This piece lets a photographer set a 135 mm lens by distance, and is also the pad he presses to dip a catch beneath it. It sits on a flat metal leaf. Take x = 0 where the pointer stands at infinity, and measure widths inward from the leaf's outer edge. The pointer advances 135² / (d - 135) mm for a distance d in mm. Its tip comes to within 5.2 mm of the edge and passes 2.7 mm above the leaf. From x = 0.8 to 6.5 mm the catch's bent tooth rises 5.2 mm in from the edge. Marks are wanted at infinity, 10, 5, 3, 2, 1.5 and 1.2 m, readable in poor light. Yearly need: 1,000.

The marks must stand out and a fingertip needs something to press, so I make it a small plate of cream acrylic, 25 x 7.9 mm. At 2 mm thick it passes 0.7 mm under the pointer. It is glued to the leaf.

The pointer's law puts the marks at 0, 1.8, 3.7, 6.4, 9.8, 13.4 and 17.1 mm. The closest pair is 1.8 mm apart, so lines 0.15 mm wide stay distinct. They are 3.6 mm long and engraved 0.3 mm deep, so that wear from fingers doesn't remove them. Left bare, they are pale lines on a cream plate, and can't be read in poor light. So before the plate is glued on, they are filled with black water-based paint, and the face is wiped clean.

One corner is cut away, 10 mm long and 3.3 mm wide, which leaves the plate 4.6 mm wide beside the tooth at 5.2 mm. Past the tooth it keeps its full width for the finger. Corners have a 0.5 mm radius. A laser cuts the outline and engraves the lines in one setting, with no tool to pay for.

The part in CadQuery (millimetres):

```python
"""Distance scale.

The plate's own corner is the origin: the infinity mark is at x = 3, the leaf's outer edge at y = 7.9, and the leaf's top at z = 0.
"""

import cadquery as cq

ENGRAVED = (0.15, 0.3)  # width and depth of the lines, which are filled with black paint
SCALE_X = (82, 107)
SCALE_Y = (38.4, 46.3)
SCALE_T = 2
TICK_SPAN = (3.6, 7.2)
TOOTH_X = (85.8, 91.5)
POINTER_X, FOCAL, DISTANCES = 85, 135, (1e9, 10000, 5000, 3000, 2000, 1500, 1200)
SCALE_TICKS = [POINTER_X - SCALE_X[0] + FOCAL**2 / (d - FOCAL) for d in DISTANCES]

length, width, tooth = SCALE_X[1] - SCALE_X[0], SCALE_Y[1] - SCALE_Y[0], TOOTH_X[1] + 0.5 - SCALE_X[0]

result = (
    cq.Workplane("XY")
    .polyline([(0, 3.3), (tooth, 3.3), (tooth, 0), (length, 0), (length, width), (0, width)])
    .close()
    .extrude(SCALE_T)
    .edges("|Z")
    .fillet(0.5)
    .faces(">Z")
    .workplane(origin=(0, 0, 0))
    .pushPoints([(x, sum(TICK_SPAN) / 2) for x in SCALE_TICKS])
    .rect(ENGRAVED[0], TICK_SPAN[1] - TICK_SPAN[0])
    .cutBlind(-ENGRAVED[1])
)
```
